The electronics of an underwater vehicle sit on a tray that is drawn out of the hull by its lid. This part joins the tray's deck to the lid and guides the tray's rear end.

Datum: the hull's axis and the plane of the deck's end tabs; distances run aft.
- The two tabs have 3.4 mm holes at x ±72, 9 mm below the axis.
- Four M4 spacers, 60 mm long, from the lid end at 8 mm, at x ±64, z ±37.
- The tray enters through a 184 mm bore. A cone leads from it to the hull's tube, 196 mm inside, where this part comes to rest; it climbs the cone again when the tray is drawn out.
- A metal bar 108 mm wide, lying 22 to 38 mm below the axis, is passed through during assembly, and cables run through too.
- A leak sensor's board, 68 × 16 mm, screws on from below at x ±28. Its upper face is 81 mm below the axis, its centre at 39.5 mm. The same screws hold a skid under it, on which the tray's rear end slides in the bore.
- Held by the lid alone, the tray weighs 4 kg, centred 230 mm ahead of the datum.
- One a year.

A ring with ears, a sill and two arms would take several set-ups to machine, and I need one. Powder-printed PA12 makes it in a single piece and slides well on aluminium.

The ring is 8 mm thick, as the tabs and spacers ask, 160 mm outside and 134 inside. The bar's lower corners lie 66 mm from the axis, so they pass with 1 mm to spare. Four ears reach out to a radius of 91.5 mm, half a millimetre inside the bore. Their edges are bevelled 1.5 mm to ride up the cone on the way out.

Held by the lid, 68 mm behind the datum, the tray pulls on the upper two spacers with up to 4 × 9.81 × (0.23 + 0.068) / 0.074 = 158 N, or 79 N a screw. The screws' heads bear on two struts from the deck, which take that pull, so the ring is only clamped there.

Across the bottom runs a sill 16 mm high. From it, two arms 8 mm wide slope down and aft to the leak sensor, each with a 2.3 mm pilot for a tapping screw. Even with the tray's whole 4 kg on the skid, each arm bears 20 N, 31.5 mm behind the sill: 20 × 31.5 / (8 × 16² / 6) = 1.8 MPa, which is little for PA12.

The model, in CadQuery:

```python
"""Rear bulkhead. Its face toward the deck is z = 0; z runs forward, so the brief's distances aft are negative here, and y runs up, as the brief's z does."""

import math
import cadquery as cq

CLEAR = {3: 3.4, 4: 4.5, 5: 5.5, 6: 6.6, 10: 10.2}
PILOT = {2.9: 2.3, 3.5: 2.8}
FRAME_T, BAY = 10, 255
CAGE_L = 2 * BAY + FRAME_T
HULL_BORE = 184
LID_Y = CAGE_L + 7
RING_D = 160
RING_T = 8
RING_EAR = 65
EAR_BLEND = 12
REAR_RING_BORE = 134  # passes over the metal bar
RING_BEVEL = 1.5  # the ears ride up the cone
RING_REACH = HULL_BORE / 2 - 0.5
RING_SILL = -58
SILL_FOOT = -74
RING_SEATS = [(a * 64, b * 37) for b in (1, -1) for a in (-1, 1)]
SPACER_L = 60
DECK_END = LID_Y - SPACER_L - RING_T
TAB_X = 72
TAB_Z = -9
PROBE_Y = (14, 498.5)  # both leak sensors' centres, from the face of the vehicle's front frame, as are LID_Y and DECK_END; this part carries the second
PROBE_SCREW_X = 28
PROBE_PAD_Z = -81
PROBE_ARM = (8, 10, 14)


def eared_ring(bore, length):
    """A bulkhead's outline, with the pilots for the deck's tabs."""

    def at_ear(edge):
        c = edge.Center()
        return abs(math.hypot(c.x, c.y) - RING_D / 2) < 0.01 and abs(c.y) > 1

    return (
        cq.Workplane("XY")
        .circle(RING_D / 2)
        .extrude(-length)
        .union(cq.Workplane("XY").rect(2 * RING_EAR, 2 * RING_EAR).extrude(-length))
        .edges("|Z")
        .filter(at_ear)
        .fillet(EAR_BLEND)
        .pushPoints([(0, 0)])
        .hole(bore)
        .pushPoints([(side * TAB_X, TAB_Z) for side in (-1, 1)])
        .hole(PILOT[2.9])
    )


def bevelled(reach, length):
    """The room for what slides in the hull, from a bulkhead's face at z = 0 aft."""
    return cq.Workplane("XY").circle(reach).extrude(-length).edges("%CIRCLE").chamfer(RING_BEVEL)


def probe_sill(front, back, probe):
    """A sill between two distances behind a bulkhead's face, with two arms to a leak probe at the third."""
    width, length, height = PROBE_ARM
    arm = (
        cq.Workplane(cq.Plane(origin=(PROBE_SCREW_X, 0, 0), xDir=(0, 0, -1), normal=(1, 0, 0)))
        .polyline([
            (back, RING_SILL),
            (back, SILL_FOOT),
            (probe - length / 2, PROBE_PAD_Z),
            (probe + length / 2, PROBE_PAD_Z),
            (probe + length / 2, PROBE_PAD_Z + height),
        ])
        .close()
        .extrude(width / 2, both=True)
        .faces("<Z")
        .edges(">Y")
        .fillet(2)
    )
    return (
        cq.Workplane("XY")
        .box(2 * PROBE_SCREW_X + width, RING_SILL - SILL_FOOT, back - front, centered=(True, True, False))
        .translate((0, (RING_SILL + SILL_FOOT) / 2, -back))
        .union(arm)
        .union(arm.mirror("YZ"))
        .copyWorkplane(cq.Workplane("XZ", origin=(0, PROBE_PAD_Z, -probe)))
        .pushPoints([(side * PROBE_SCREW_X, 0) for side in (-1, 1)])
        .hole(PILOT[2.9])
    )


result = (
    eared_ring(REAR_RING_BORE, RING_T)
    .intersect(bevelled(RING_REACH, RING_T))
    .pushPoints(RING_SEATS)
    .hole(CLEAR[4])
    .union(probe_sill(0, RING_T, PROBE_Y[1] - DECK_END))
)
```
